Water reaches a cleaning robot through a swivel on its lid. A post holds the swivel up and leads the water out sideways.

- Its foot is welded to a 4 mm stainless plate. Heights are from the foot.
- The swivel's spindle screws in from the top at 42 mm, with an M14 × 1.5 end that reaches 16.5 mm down and a 22 mm collar that seats on the top face.
- A fitting with an R1/4 thread, 9 mm long, points forward at 17 mm.
- A stainless tie with a 24 mm saddle is welded on at 30 to 36 mm.
- With the hose arm locked, the swivel pushes sideways with up to 1.1 kN at 64 mm.
- Water at 10 bar, outdoors.
- 200 a year.

The post is a structural part and a water elbow in one, and it must weld to stainless. I turn it from 24 mm bar in 304; the tie's saddle fixes that diameter. It leaves 5 mm of wall round the M14 thread and a full seat for the 22 mm collar.

The water comes down a 10 mm passage, drilled 30 mm deep, and leaves by the cross hole. The foot stays solid for 9 mm, so the weld never has to seal. The spindle's end stops 1.9 mm above the outlet's thread and does not block it.

The outlet is the weakest section. Counting only the two walls beside it, and no help from the tie, 1,100 N × 47 mm over about 330 mm³ gives roughly 160 MPa. That is below the yield of 304, about 205 MPa, and the tie lowers it further. The outlet is drilled and tapped in a jig, square to the axis.

CAD program (build123d, mm):

```python
"""Pedestal post."""

from math import radians, tan
from build123d import *

COARSE = {3: 0.5, 4: 0.7, 5: 0.8, 6: 1.0, 8: 1.25}
FINE = 1.5
G_QUARTER, G_QUARTER_PITCH = 13.157, 1.337  # ISO 7 Rp1/4
LEAD_IN = 0.5
LID_TOP = 178
PEDESTAL = 4
POST_D, POST_BOTTOM, POST_TOP, OUTLET_Z = 24, LID_TOP + PEDESTAL, 224, 199
SPINDLE_THREAD = 14


def at(origin, z_dir=(0, 0, 1), x_dir=None):
    return Location(Plane(origin=origin, x_dir=x_dir, z_dir=z_dir))


def turned(profile):
    """The half section of a round piece, from its corners (diameter, z)."""
    with BuildSketch(Plane.XZ) as section:
        with BuildLine():
            Polyline([(d / 2, z) for d, z in profile], close=True)
        make_face()
    return section.sketch


def stepped(steps, start=0, first=LEAD_IN, last=LEAD_IN):
    """Corners (diameter, z) of a row of steps (diameter, end); a negative chamfer opens a bore."""
    corners, z = [], start
    for d, end in steps:
        corners += [(d, z), (d, end)]
        z = end
    (d0, z0), (d1, z1) = corners[0], corners[-1]
    head = [(d0 - 2 * first, z0), (d0, z0 + abs(first))] if first else [corners[0]]
    tail = [(d1, z1 - abs(last)), (d1 - 2 * last, z1)] if last else [corners[-1]]
    return head + corners[1:-1] + tail


def lathe_section(outside, inside=None):
    return turned(outside + (inside or [(0, outside[0][1]), (0, outside[-1][1])])[::-1])


def drill_point(d):
    return d / 2 / tan(radians(59))


def tap_drill(size, pitch=None):
    return round(size - (pitch or COARSE[size]), 1)


def drill_depth(size, depth, pitch=None):
    return depth + 2 * (pitch or COARSE[size])


def tapped_hole(size, depth, pitch=None):
    """A blind tapped hole that goes down from z = 0."""
    core, deep = tap_drill(size, pitch), drill_depth(size, depth, pitch)
    with BuildPart(mode=Mode.PRIVATE) as hole:
        revolve(turned([(0, 0), (size, 0), (size, -depth), (core, -depth), (core, -deep), (0, -deep - drill_point(core))]), Axis.Z)
    return hole.part


POST_HEIGHT, POST_TAP, PASSAGE, POST_PASSAGE = POST_TOP - POST_BOTTOM, 19, 10, 30
PEDESTAL_POST = stepped([(POST_D, POST_HEIGHT)])
OUTLET_TAP = 13.5

with BuildPart() as post:
    revolve(lathe_section(PEDESTAL_POST), Axis.Z)
    with Locations((0, 0, POST_HEIGHT)):
        add(tapped_hole(SPINDLE_THREAD, POST_TAP, FINE), mode=Mode.SUBTRACT)
    revolve(turned([(0, POST_HEIGHT), (PASSAGE, POST_HEIGHT), (PASSAGE, POST_HEIGHT - POST_PASSAGE), (0, POST_HEIGHT - POST_PASSAGE - drill_point(PASSAGE))]), Axis.Z, mode=Mode.SUBTRACT)
    with Locations(at((0, -POST_D / 2, OUTLET_Z - POST_BOTTOM), (0, -1, 0))):
        add(tapped_hole(G_QUARTER, OUTLET_TAP, G_QUARTER_PITCH), mode=Mode.SUBTRACT)

result = post.part
```
